This lid closes a sewer crawler's hull and carries its camera lift. Datum: hull rim; x from the centre line, y rearward from mid-wheelbase.

- Rim: 160 wide, y −217 to 206. Its O-ring runs at x ±69.2, y −206.2 and 200.2, and cuts the rear corners from (±69.2, 185.3) to (±54.3, 200.2). M4 holes outside it: x ±75 at y −199, −120, −39, 39, 110, 186; (±39, −211.8); (±60, 201).
- Lift, seated 17.5 up: M4 at (±28.2, −210.8 and −87), (±55.5, −207.5 and −170.5), (±12, −56.3 and 174.9). Its housing needs a seal. Its drive hangs through the lid within x ±18, y −203 to −84, and from 4 up it needs x ±21.3, y −210.7 to −84.
- Rear camera, seated 12 up: M4 at (±31, 198.5). Its wires come through at (0, 195.5), inside an O-ring 3.5 × 1.
- Gas fill valve, seated 12 up: M6 at (68.5, 137), on the left only.
- Electronics rise 10 within x ±52, y −42 to 140; two screw ends rise 14.4 at (±54.3, −110).

Inside pressure is 1.5 bar. We build 240 a year.

The lid must hold gas and be a stiff base for the lift, so I mill it in one piece from 6061.

The deck is 17.5 mm above the rim, which leaves full thread depth for the lift's M4 screws. Along most of the edge it steps down to a 12 mm flange, where the screw heads sink flush and clamp 8 mm.

The pressure lifts the lid with about 8.4 kN, or 530 N on each of 16 screws. Over the electronics I pocket the underside to 12 mm, leaving a roof of 5.5 mm. Across the pocket's 112 mm width that gives about 0.5 × 0.15 × (112/5.5)² = 31 MPa.

The lift's drive gets a stepped well, 43.4 mm wide above and 36 mm wide where it breaks through. Round it runs a groove 1.9 wide and 1.15 deep, which squeezes a 1.5 mm cord by 23 %. Two blind 7.5 mm holes clear the screw ends and leave 2.5 mm of deck.

The model, in build123d:

```python
"""Lid. The hull's rim lies at z = 131, and +x is the crawler's left."""

import math
from copy import deepcopy
from build123d import *

HULL_HALF, HULL_FRONT, HULL_REAR = 80, -217, 206
KEEL, SEAM, LID_FLANGE, DECK = 66, 131, 143, 148.5
BOW_KNEE, BOW_FOOT = 120, -180
STERN_BEVEL = 12
EDGE_BEVEL, EDGE_ANGLE = 15, 30
ROOM_HALF = 66
ROOM_RADIUS = 9.5
FLOOR = 76
ROOM_STEPS = [(-203, 108), (-190, 88), (-187.3, 84), (-184.6, 80), (-181.8, FLOOR)]  # front wall and floor of each step
DECK_HALF, DECK_REAR, WAIST_FRONT, WAIST_REAR, DECK_EDGE = 62, 191.5, -71, 75, 1
LID_POCKET = (56, -42, 152, 143)  # half width, front, rear, ceiling
LID_SCREW_X, LID_SEAT, WAIST_SEAT = 75, 139, 143
LID_VALVE = (68.5, 137, LID_FLANGE)
REAR_WIRE_Y = 195.5
AXLE_Y = 164
AXLE_SHOULDER = 56.9
SPROCKET_WIDTH = 5.3
CHAIN_X = AXLE_SHOULDER - SPROCKET_WIDTH / 2
SHOE_TOP = 120.4
SHOE_SOCKET = 5
TENSION_PLATE = (18, 61, 28, 5)
TENSION_SCREW = (5, 30)
BLOCK_ROWS = (42.5, 65.5)
BLOCK_TOP = 121
SHAFT_Y = -189
ROD_FRONT = -73.3
ROD_REAR = 191.9
GEAR_GROOVE = (1.9, 1.15)
LUG_IN = 47
LUG_SCREW = (8.5, 18.5)
WELL_FLOOR = 134
PITCH = {1.6: 0.35, 2: 0.4, 2.5: 0.45, 3: 0.5, 4: 0.7, 5: 0.8, 6: 1}
CLEARANCE = {1.6: 1.8, 2: 2.4, 2.5: 2.9, 3: 3.4, 4: 4.5, 5: 5.5, 6: 6.6}
X = Vector(1, 0, 0)
Z = Vector(0, 0, 1)
SIDES = (1, -1)
CUT = Mode.SUBTRACT


def both(points):
    """The points on the left, then their mirror images on the right."""
    return [(s * x, y, z) for s in SIDES for x, y, z in points]


def lifted(points, z):
    return [(x, y, z) for x, y, _ in points]


def at(point, way=Z, across=None):
    return Location(Plane(origin=point, x_dir=across, z_dir=way))


LID_SCREWS = both([(LID_SCREW_X, y, SEAM) for y in (-199, -120, 110, 186)] + [(39, -211.8, SEAM), (60, 201, SEAM)])
WAIST_SCREWS = both([(LID_SCREW_X, y, SEAM) for y in (-39, 39)])
REAR_SCREWS = both([(31, 198.5, LID_FLANGE)])
GEAR_SCREWS = both([(28.2, y, DECK) for y in (-210.8, -87)])
DECK_SPARE_HOLES, DECK_PIN_HOLES = both([(53.5, y, DECK) for y in (-88.5, -73.5)]), both([(9.5, -2, DECK)])
LUG_SCREWS = both([(LUG_IN + LUG_SCREW[0], SHAFT_Y + s * LUG_SCREW[1], DECK) for s in SIDES])
ROD_BLOCK_SCREW = (12, 17)
ROD_SCREWS = both([(ROD_BLOCK_SCREW[0], y, DECK) for y in (ROD_FRONT + ROD_BLOCK_SCREW[1], ROD_REAR - ROD_BLOCK_SCREW[1])])
SHOE_Y = sum(BLOCK_ROWS) / 2 - AXLE_Y
TENSION_SCREWS, TENSION_TOP = both([(CHAIN_X, SHOE_Y, BLOCK_TOP + TENSION_PLATE[3])]), SHOE_TOP - SHOE_SOCKET + TENSION_SCREW[1]


def outline(plane, corners):
    """A sketch through corners (u, v); a third number rounds that corner."""
    with BuildSketch(plane) as sketch:
        Polygon(*[c[:2] for c in corners], align=None)
        for corner in corners:
            if len(corner) > 2:
                fillet(sketch.vertices().sort_by_distance((*corner[:2], 0))[0], corner[2])
    return sketch.sketch


def rounded(u0, u1, v0, v1, radius):
    return [(u0, v0, radius), (u1, v0, radius), (u1, v1, radius), (u0, v1, radius)]


def symmetric(half):
    """Corners on the side u > 0, closed by their mirror images."""
    return half + [(-c[0], *c[1:]) for c in reversed(half) if c[0]]


def prism(plane, corners, amount, mode=Mode.ADD):
    extrude(outline(plane, corners), amount, dir=plane.z_dir, mode=mode)


def spun(profile):
    """The solid that a profile of (radius, z) sweeps about z."""
    corners = [p for p, q in zip(profile, profile[1:] + profile[:1]) if math.dist(p, q) > 1e-6]
    return Solid.revolve(Face(Wire.make_polygon([(r, 0, z) for r, z in corners])), 360, Axis.Z)


def holes(points, way, steps, lead=0.0, point=180):
    """Stepped holes into a face that looks along way: (diameter, depth) from the mouth down, a lead-in, and the drill's point angle."""
    wall, above = [], 0
    for d, depth in steps:
        wall += [(d / 2, -above), (d / 2, -depth)]
        above = depth
    wall[:1] = [(wall[0][0] + lead, 0), (wall[0][0], -lead)]
    cutter = spun([(0, 0), *wall, (0, -above - wall[-1][0] * math.tan(math.radians(90 - point / 2)))])
    add([at(p, way) * deepcopy(cutter) for p in points], mode=CUT)


def tapped(points, way, size, depth):
    holes(points, way, [(size, depth), (size - PITCH[size], depth + 2.5 * PITCH[size])], point=140)


def offset_face(sketch, amount):
    return Face(sketch.face().outer_wire().offset_2d(amount))


def seal_groove(line, width, depth, way):
    """A groove for a cord along the edge of the sketch line, in a face that looks along way."""
    extrude(offset_face(line, width / 2).cut(offset_face(line, -width / 2)), depth, dir=-way, mode=CUT)


def hull_profile(top):
    return [(HULL_FRONT, top), (HULL_FRONT, BOW_KNEE), (BOW_FOOT, KEEL), (HULL_REAR - STERN_BEVEL, KEEL), (HULL_REAR, KEEL + STERN_BEVEL), (HULL_REAR, top)]


def hull_blank(bottom, top):
    """Hull and lid have one outer form: a side profile whose edges are bevelled."""
    profile = hull_profile(2 * DECK)
    shoulder = HULL_HALF - EDGE_BEVEL
    with BuildPart() as blank:
        prism(Plane.YZ.offset(-shoulder), profile, 2 * shoulder)
        for s in SIDES:
            extrude(outline(Plane.YZ.offset(s * shoulder), profile), EDGE_BEVEL, dir=s * X, taper=EDGE_ANGLE)
        with Locations((0, 0, (bottom + top) / 2)):
            Box(4 * HULL_HALF, 4 * HULL_REAR, top - bottom, mode=Mode.INTERSECT)
    return blank.part


def gear_seal_line():
    return outline(Plane.XY.offset(DECK), rounded(-23.7, 23.7, -213.4, -81.4, 5.5))


half, front, rear, ceiling = LID_POCKET
with BuildPart() as lid:
    add(hull_blank(SEAM, DECK))
    for s in SIDES:
        for y, end in ((WAIST_FRONT, 2 * HULL_FRONT), (WAIST_REAR, 2 * HULL_REAR)):
            prism(Plane.XY.offset(LID_FLANGE), [(s * DECK_HALF, y, 3.2), (s * 2 * HULL_HALF, y), (s * 2 * HULL_HALF, end), (s * DECK_HALF, end)], 10, CUT)
    chamfer(lid.faces().sort_by(Axis.Z)[-1].edges().filter_by(lambda e: abs(e.center().X) > DECK_HALF - 1 and e.center().Y < WAIST_FRONT + 1), DECK_EDGE)
    prism(Plane.XY.offset(LID_FLANGE), symmetric([(DECK_HALF - 12, DECK_REAR), (HULL_HALF, DECK_REAR - 30), (HULL_HALF, 2 * HULL_REAR)]), 10, CUT)
    prism(Plane.XY.offset(SEAM), rounded(-half, half, front, rear, ROOM_RADIUS), ceiling - SEAM, CUT)
    # The lift's lever, screw and motor swing in a well under the lift housing
    prism(Plane.XY.offset(DECK), rounded(-21.7, 21.7, -211.4, -83.4, 3.5), WELL_FLOOR - DECK, CUT)
    prism(Plane.XY.offset(DECK), rounded(-18, 18, ROOM_STEPS[0][0], -83.4, 3.5), SEAM - DECK, CUT)
    seal_groove(gear_seal_line(), *GEAR_GROOVE, Z)
    holes(lifted(LID_SCREWS, DECK), Z, [(7.5, DECK - LID_SEAT), (CLEARANCE[4], DECK - SEAM)])
    holes(lifted(WAIST_SCREWS, DECK), Z, [(7.5, DECK - WAIST_SEAT), (CLEARANCE[4], DECK - SEAM)])
    tapped(GEAR_SCREWS + LUG_SCREWS + ROD_SCREWS, Z, 4, 11.1)
    tapped(REAR_SCREWS + DECK_SPARE_HOLES, Z, 4, 7.1)
    holes(DECK_PIN_HOLES, Z, [(3, 2.5)], point=140)
    tapped([LID_VALVE], Z, 6, 6.5)
    holes([(ROOM_HALF - 0.5, LID_VALVE[1], SEAM)], -Z, [(3, 5.5)], point=140)  # gas way from the fill valve
    holes([(0, REAR_WIRE_Y, LID_FLANGE)], Z, [(5.6, 0.75), (3, LID_FLANGE - SEAM)])  # wires of the rear camera
    holes(lifted(TENSION_SCREWS, SEAM), -Z, [(7.5, TENSION_TOP + 0.6 - SEAM)])  # room for the chains' tension screws

result = lid.part
```
